Inside the breaker's racking beam, a flat finger reports the left lock's position to an interlock drum. We need the support for its far end, 300 a year.

Measure from the knob's axis, and rearward from the inner face of the beam's front web. The finger is 10 mm deep and 5 mm high; its middle lies 20 mm below the axis and 42 mm back. Its last support is 329 mm left of the axis. At rest the tip is 28 mm left of the axis. The lock moves it 27 mm to the right, into a slot 7 mm high in the drum, which is 64 mm across.

The support's right face belongs 41 mm left of the axis. Above it slides a plate whose underside is 10 mm below the axis. A lever sweeps past 58 mm back. The finger must slide freely; side loads are slight. Indoors, dry.

The finger would otherwise overhang its last support by 301 mm, where a tilt of only 0.2° moves the tip by 1 mm. That is all the play the drum's slot leaves on each side of it, so the tip needs guiding close to the drum.

A flat plate with a window does this. It is laser cut from 4 mm S235, stands on edge, and is welded to the beam's web and coated with it. The window is 12 × 6.2 mm: 1 mm of play at each side, but only 0.6 mm above and below, so the tip still meets its slot.

The top edge lies 12 mm below the knob's axis, 2 mm under the sliding plate. The rear edge is 52 mm back, which leaves 6 mm to the lever and 4 mm of metal behind the window. The plate is 36 mm high at the weld, where a side load bends it most, and tapers to 18 mm at the rear.

CAD program (CadQuery, mm):

```python
"""Feeler guide.

x runs rearward from the beam's front face, so the web's inner face is at x = 4.
y runs up, with the knob's axis at y = 634. z runs to the right; z = 4 is the plate's right face.
"""

import cadquery as cq

BEAM_T = 4
KNOB_Z = 634
FEELER_Y = 46
FEELER_W = 10
FEELER_T = 5
FEELER_OFFSET = 20
LOCK_FEELER_Z = KNOB_Z - FEELER_OFFSET


def feeler_window(centre):
    return cq.Workplane("XY").moveTo(*centre).rect(FEELER_W + 2, FEELER_T + 1.2)


rear, top = FEELER_Y + FEELER_W, LOCK_FEELER_Z + 8
result = (
    cq.Workplane("XY")
    .polyline([(BEAM_T, top - 36), (rear, top - 18), (rear, top), (BEAM_T, top)])
    .close()
    .extrude(BEAM_T)
    .edges("|Z and >X")
    .fillet(3)
    .cut(feeler_window((FEELER_Y, LOCK_FEELER_Z)).extrude(BEAM_T))
)
```
